A little above the middle of a drone's fin, one rib ties the two skins to the upper end of the fin's spar. At its height the fin has a symmetrical section, 130 mm long and about 9.2% thick, with skins of 0.8 mm. Measured aft from the leading edge, the spar is a 6 mm carbon tube at 46 mm, upright and on the section's centre line. Inside the leading edge lies a glass tape, 0.3 mm thick on a thin bed of resin, from 3.6 to 11 mm. Side loads reach about 5 N at this rib. Skins and tube are bonded to it, the tape to the skins only, and the fin then stays closed for life, in sun and drizzle; 120 are needed a year.

With 5 N to carry, the rib's task is to hold the skins at the right distance and on the spar. Laser-cut 3 mm birch plywood does that at little weight, and its edge gives the glue a face 3 mm wide.

The outline follows the inside of the skins with 0.15 mm for glue. Ahead of 13 mm or so it steps down, so that the leading-edge tape passes under it without lifting the skin. The rib begins about 6.5 mm behind the leading edge and ends 22 mm before the trailing edge, where the section becomes too thin to be useful.

The spar's hole is 6.1 mm. The rib is about 10 mm high there, so some 2 mm of plywood remains on each side. I add no lightening holes.

The model, in CadQuery:

```python
"""Fin top rib, lying flat. x runs aft, with the fin's leading edge at x = 698.8 and the spar at 745; z = 0 is halfway through the plywood."""

import math
import cadquery as cq

FIN = ((0, 662, 816, 0.09, 0), (100, 702, 830, 0.085, 0), (118, 712, 832.5, 0.083, 0), (133, 724, 834.6, 0.08, 0), (145, 741, 836.3, 0.076, 0), (154, 764, 837.6, 0.07, 0), (159, 792, 838.3, 0.065, 0), (162, 824, 838.7, 0.06, 0))
THIN = 0.8
EDGE = 0.8
BOND = 0.15
PLY = 3
TAPE = 0.3
NOSE_BED = 0.12
NOSE_TAPE = (2.6, 11)
FIN_RIB_X = (16, 92)
FIN_SPAR_Y = 745


def ordinate(s, thick):
    """Half thickness of a symmetric four-digit aerofoil of unit chord at s."""
    return 5 * thick * (0.2969 * math.sqrt(s) - 0.126 * s - 0.3516 * s**2 + 0.2843 * s**3 - 0.1036 * s**4)


def foil_height(row, u, inset):
    """Height of the upper surface; u runs from 0 at the nose to 1 at the tail."""
    _, nose, tail, thick, _ = row
    return (tail - nose) * ordinate(u * u, thick) + EDGE * u - inset


def between(rows, x):
    """The two rows about x, and how far x lies from the first to the second."""
    a, b = next((a, b) for a, b in zip(rows, rows[1:]) if x < b[0])
    return a, b, (x - a[0]) / (b[0] - a[0])


def chord(rows, x):
    a, b, f = between(rows, x)
    return a[1] + (b[1] - a[1]) * f, a[2] + (b[2] - a[2]) * f


def height(rows, x, y, inset):
    """z of a flying surface over the point (x, y)."""
    a, b, f = between(rows, x)
    nose, tail = chord(rows, x)
    u = math.sqrt(max(y - nose - 0.8 * inset, 0) / (tail - nose - 0.8 * inset))
    return foil_height(a, u, inset) * (1 - f) + foil_height(b, u, inset) * f


def inside(rows, xs, y, inset):
    """The height that a plate between two stations can reach."""
    return min(height(rows, x, y, inset) for x in xs)


def rib_plate(rows, xs, ys, inset):
    """A rib's plate, from its blunt nose to its blunt tail."""
    nose = chord(rows, max(xs))[0]
    start, end = (math.sqrt(y - nose) for y in ys)
    ys = [nose + (start + (end - start) * k / 12) ** 2 for k in range(13)]
    upper = [(y, inside(rows, xs, y, inset)) for y in ys]
    lower = [(y, -z) for y, z in reversed(upper)]
    steps = [float(k) for k in range(len(ys))]
    return (
        cq.Workplane("XY")
        .moveTo(*upper[0])
        .spline(upper, parameters=steps)
        .lineTo(*lower[0])
        .spline(lower, parameters=steps)
        .close()
        .extrude(PLY / 2, both=True)
    )


def taped_rib(rows, x, end, skin):
    """A rib's blank: its nose steps down under the leading edge's tape."""
    xs, nose = (x - PLY / 2, x + PLY / 2), chord(rows, x + PLY / 2)[0]
    body = rib_plate(rows, xs, (nose + NOSE_TAPE[1] + 1.5, end), skin + BOND)
    return body.union(rib_plate(rows, xs, (nose + 6, nose + NOSE_TAPE[1] + 2), skin + NOSE_BED + TAPE + 0.3))


x = FIN_RIB_X[1]

rib = taped_rib(FIN, x, chord(FIN, x + PLY / 2)[1] - 22, THIN)
spar_hole = cq.Workplane("XY").center(FIN_SPAR_Y, 0).circle(6.1 / 2).extrude(PLY, both=True)

result = rib.cut(spar_hole)
```
